Two M3 screws tie a drone's front landing gear, outside the belly, to an aluminium fitting inside, and the thin ASA shell between them must not be crushed. The screws stand 16 mm each side of the mid-plane, 129 mm behind the nose; the fitting's underside is 22 mm below the body's seam, and the belly's inner face 51 mm below it in the middle and about 49.5 at the screws. A frame's front face at 135 mm is free to fix to, but for a window 20 mm wide in its middle, 28 to 37 mm below the seam, through which the tail's three leads run aft between the screws. The camera hatch's opening in the belly ends at 123.5 mm, and a hatch lug, 12 mm wide and 6 mm high, stands on the belly's middle back to 130.5 mm. A landing on one foot puts about 175 N on one screw's line, up or down, and 100 aircraft are built a year.

The screws need a solid column between belly and fitting, so the block has two posts, each 9.2 x 11 mm round a 3.4 mm hole. Under 175 N a post sees 175 / 92 mm² = 1.9 MPa, which leaves printed ASA room for the screw's own tension.

At the bottom the posts stand on feet 4 mm thick, which follow the belly's curve out to 24 mm from the middle and spread the load over the glued shell. The rear face is flat at 135 mm and is glued to the frame.

A 13 mm gap in the middle clears the hatch lug. Above it a bridge 4 mm thick joins the posts, so they are placed as one piece and stay at the screws' spacing. The tail's leads pass over the bridge, between the posts. The block is printed solid, because it works in compression.

CAD program (FreeCAD, mm):

```python
"""Front leg block. Bonded inside the belly, ahead of the nose frame; the front leg screws pass through its two posts into the arm socket."""

import math
import FreeCAD as App
import Part
from FreeCAD import Vector

LEFT, RIGHT = 1, -1
LOWER = -1
BOND = 0.15
M3_CLEAR = 3.4
BODY_LENGTH = 664
SHELL_WALL = 1.4
LINING = -SHELL_WALL - BOND  # where frames and blocks meet the shell
DRAFT = 1.5
HULL = (  # y, half width, height, depth, fullness
    (0, 0, 0, 0, 2.1), (10, 13, 13, 16, 2.1), (40, 28, 29, 30, 2.2), (90, 43, 50, 44, 2.35), (150, 54, 68, 54, 2.45),
    (210, 58, 73, 53, 2.45), (270, 56, 68, 46, 2.5), (330, 49, 55, 38, 2.5), (365, 43, 46, 33, 2.45), (400, 37, 41, 28, 2.4),
    (450, 29, 36, 22, 2.3), (520, 21, 29, 19, 2.2), (590, 18, 22, 18, 2.1), (BODY_LENGTH, 17.3, 17.3, 17.3, 2))
LUG = (12, 18, 6)
PLATE = 2
NOSE_FRAME_Y = 136
SOCKET_Z = (-22, 1)
SOCKET_LUG = (16, 129)
SOCKET_LUG_R = 4.6
FRONT_SADDLE = (124, 199, 38)
FRONT_LEG_SEAT = -55
LEG_BLOCK_HALF = 24
LEG_BLOCK_FOOT = 4


def faired(rows, s, stretch=float):
    """The row at s, on curves that pass through the given rows and never overshoot them."""
    keys = [stretch(r[0]) for r in rows]
    k = min(max(sum(key <= stretch(s) for key in keys) - 1, 0), len(rows) - 2)
    h = keys[k + 1] - keys[k]
    t, out = (stretch(s) - keys[k]) / h, []
    for c in range(1, len(rows[0])):
        before, rate, after = [(rows[i + 1][c] - rows[i][c]) / (keys[i + 1] - keys[i]) for i in (max(k - 1, 0), k, min(k + 1, len(rows) - 2))]
        p, q = [2 * a * rate / (a + rate) if a * rate > 0 else 0 for a in (before, after)]
        if 0 <= t <= 1:
            out.append((1 + 2 * t) * (1 - t) ** 2 * rows[k][c] + t * (1 - t) ** 2 * h * p + t * t * (3 - 2 * t) * rows[k + 1][c] + t * t * (t - 1) * h * q)
        else:
            out.append(rows[k][c] + rate * h * t)
    return out


def steps(first, last, count):
    return [first + (last - first) * k / count for k in range(count + 1)]


def solve(f, low, high):
    """Where the rising function f passes zero."""
    for _ in range(16):
        low, high = ((low + high) / 2, high) if f((low + high) / 2) < 0 else (low, (low + high) / 2)
    return low


def ring(points):
    curve = Part.BSplineCurve()
    curve.interpolate(Points=[Vector(*p) for p in points], PeriodicFlag=True, Parameters=[float(k) for k in range(len(points) + 1)])
    return Part.Wire([curve.toShape()])


def rounded(angle, fullness):
    """A point of the unit section: fullness 2 is a circle, more is squarer."""
    c, s = math.cos(angle), math.sin(angle)
    r = (abs(c) ** fullness + abs(s) ** fullness) ** (-1 / fullness)
    return r * c, r * s


def hull_skin(y, angle):
    """The body's outer face at y, in the direction angle from +x."""
    half, height, depth, fullness = faired(HULL, y, math.sqrt)
    c, s = rounded(angle, fullness)
    z = s * (height if s > 0 else depth)
    lean = math.tan(math.radians(DRAFT)) * abs(z)
    return Vector(c * (half - lean), y + lean * max(0, 1 - y / HULL[2][0]) ** 2, z)


def hull_normal(y, angle, d=0.001):
    return (hull_skin(y * (1 + d), angle) - hull_skin(y * (1 - d), angle)).cross(hull_skin(y, angle + d) - hull_skin(y, angle - d)).normalize()


def hull_point(y, angle, offset=0.0):
    return hull_skin(y, angle) + hull_normal(y, angle) * offset


def hull_ring(y, offset):
    """x and z of points round the body at y."""
    points = [hull_point(2 * y - hull_point(y, a, offset).y, a, offset) for a in steps(-math.pi / 2, 1.5 * math.pi, 32)[:-1]]
    return [(p.x, p.z) for p in points]


def hull_clearance(x, y, z):
    """How far a point lies outside the body."""
    half, height, depth, _ = faired(HULL, y, math.sqrt)
    angle = math.atan2(z / (height if z > 0 else depth), x / half)
    return (Vector(x, y, z) - hull_skin(y, angle)).dot(hull_normal(y, angle))


def hull_height(x, y, side, offset=0.0):
    return side * solve(lambda z: hull_clearance(x, y, side * z) - offset, 0, 80)


def hull(offset, start, end):
    """A length of the body as a solid."""
    rings = [ring([(x, y, z) for x, z in hull_ring(y, offset)]) for y in steps(start, end, min(max(3, round((end - start) / 20)), 7))]
    return Part.makeLoft(rings, True, False, False, 8)


FRONT_LEG_SCREWS = [Vector(hand * SOCKET_LUG[0], SOCKET_LUG[1], FRONT_LEG_SEAT) for hand in (LEFT, RIGHT)]

front, rear = FRONT_SADDLE[0], NOSE_FRAME_Y - PLATE / 2
width = rear - front

block = Part.makeBox(2 * LEG_BLOCK_HALF, width, 40, Vector(-LEG_BLOCK_HALF, front, SOCKET_Z[0] - 40))
block = block.makeFillet(1, [e for e in block.Edges if e.BoundBox.ZLength > 39])
block = block.common(hull(LINING, front - 10, rear + 10))
block = block.cut(hull(LINING - LEG_BLOCK_FOOT, front - 10, rear + 10))

post_height = SOCKET_Z[0] - hull_height(SOCKET_LUG[0] + SOCKET_LUG_R, front, LOWER, LINING) - 0.5
posts = [Part.makeBox(2 * SOCKET_LUG_R, width, post_height, Vector(hand * SOCKET_LUG[0] - SOCKET_LUG_R, front, SOCKET_Z[0] - post_height))
         for hand in (LEFT, RIGHT)]

bridge_z = hull_height(0, rear, LOWER, LINING) + LUG[2] + 3
bridge = Part.makeBox(2 * SOCKET_LUG[0], width, LEG_BLOCK_FOOT, Vector(-SOCKET_LUG[0], front, bridge_z))
block = block.multiFuse(posts + [bridge])

gap = LUG[0] + 1
block = block.cut(Part.makeBox(gap, width, 20, Vector(-gap / 2, front, bridge_z - 20)))
for p in FRONT_LEG_SCREWS:
    block = block.cut(Part.makeCylinder(M3_CLEAR / 2, 40, p))

result = block.removeSplitter()
Part.show(result)
```
